This is the bath in which 96 needles are rinsed. It hangs in a lift tray and must lift out with its hose fittings on. Heights count from the tray's top, and positions from the middle of the needle field, which is 99 x 63 mm.

The tray's opening reaches 56.3 mm to each side, 38.3 to the rear and 48.3 to the front. A notch for hose fittings, from 37 left to 44 right, runs on to 67 in front. With the lift down, the machine's base is 47.5 mm below the datum. In the wash the tips hang at 37 below and need 35 mm of still water over them. A needle guide rests on the rim, and at the lift's upper stop it has room for 3 mm. The stage's saddle slides over the basin 4 mm above the datum. So the rim may be 3 mm high at most.

Two pumps fill it with up to 2.2 L/min together through one M6 barb. Another M6 barb drains it, and an M14x2 barb takes the overflow. Water and mild cleaners; 200 a year.

Water has to stand at a fixed height whatever the pumps do, so the bath ends in a weir at -2 mm, which gives the needles their 35 mm. The weir is 92 mm wide. At 2.2 L/min the water stands (3.67e-5 / (1.84 × 0.092))^(2/3) = 3.6 mm over it, and the rim is 5 mm above the weir.

What runs over falls into a gutter at the front, deepened to -37 mm where the overflow barb enters. The bath's floor is at -40, 3 mm under the tips, with a small sump 4 mm deeper at the drain so that it empties.

All three ports face forward into the notch, so the basin lifts straight out. It hangs by a 4 mm ledge at the sides and rear, and its underside at -46 clears the base by 1.5 mm.

It is milled from one PP block: no seams to leak, and no tool to pay for.

CAD program (CadQuery, mm):

```python
"""Wash basin. Hangs in the lift tray under the needles. It fills to its weir, what runs over leaves by the gutter, and the drain empties its sump"""

import cadquery as cq

BASIN_HALF, BASIN_YS, BASIN_DEPTH, BASIN_RIM, BATH = 56, (-48, 38), 46, 3, (106, 70)  # heights count from the tray's top
WEIR_Z, BATH_FLOOR, SUMP_Z, GUTTER_Z, GUTTER_YS = -2, -40, -44, -37, (-46, -37)  # the weir passes both fill pumps below the rim
FILL_PORT, DRAIN_PORT, OVERFLOW_PORT, OVERFLOW_Y, OVERFLOW_THREAD = (36, -27), (18, -40.9), (-21, -29.5), -54, (14, 2)


def block(xs, ys, zs, radius=0):
    """A box between three pairs of limits, with its upright edges rounded."""
    body = cq.Workplane("XY").box(xs[1] - xs[0], ys[1] - ys[0], zs[1] - zs[0], centered=False)
    if radius:
        body = body.edges("|Z").fillet(radius)
    return body.translate((xs[0], ys[0], zs[0]))


front, rear = BASIN_YS
x, bath_front = OVERFLOW_PORT[0], -BATH[1] / 2

basin = (
    block((-BASIN_HALF, BASIN_HALF), BASIN_YS, (-BASIN_DEPTH, 0), 6)
    .union(block((-BASIN_HALF - 4, BASIN_HALF + 4), (front, rear + 4), (0, BASIN_RIM), 6))
    .union(block((x - 10, x + 10), (OVERFLOW_Y, front), (-BASIN_DEPTH, OVERFLOW_PORT[1] + 10)))
)
basin = (
    basin.edges("|Z")
    .filter(lambda e: abs(e.Center().y - front) < 0.1 and abs(abs(e.Center().x - x) - 10) < 0.1)
    .fillet(5.5)
)
basin = (
    basin.cut(block((-BATH[0] / 2, BATH[0] / 2), (bath_front, -bath_front), (BATH_FLOOR, BASIN_RIM), 6.5))
    .cut(block((DRAIN_PORT[0] - 8, DRAIN_PORT[0] + 8), (bath_front, bath_front + 12), (SUMP_Z, BATH_FLOOR), 5.5))
    .cut(block((-51, 51), GUTTER_YS, (WEIR_Z - 12, BASIN_RIM), 4.4))
    .cut(block((x - 12, x + 12), GUTTER_YS, (GUTTER_Z, BASIN_RIM), 4.4))
    .cut(block((-46, 46), (GUTTER_YS[1] - 1, bath_front + 1), (WEIR_Z, BASIN_RIM)))
)
basin = (
    basin.copyWorkplane(cq.Workplane("XZ", origin=(0, front, 0)))
    .pushPoints([FILL_PORT, DRAIN_PORT])
    .hole(6, bath_front - front)
    .copyWorkplane(cq.Workplane("XZ", origin=(0, OVERFLOW_Y, 0)))
    .pushPoints([OVERFLOW_PORT])
    .hole(OVERFLOW_THREAD[0], GUTTER_YS[0] - OVERFLOW_Y)
)

result = basin
```
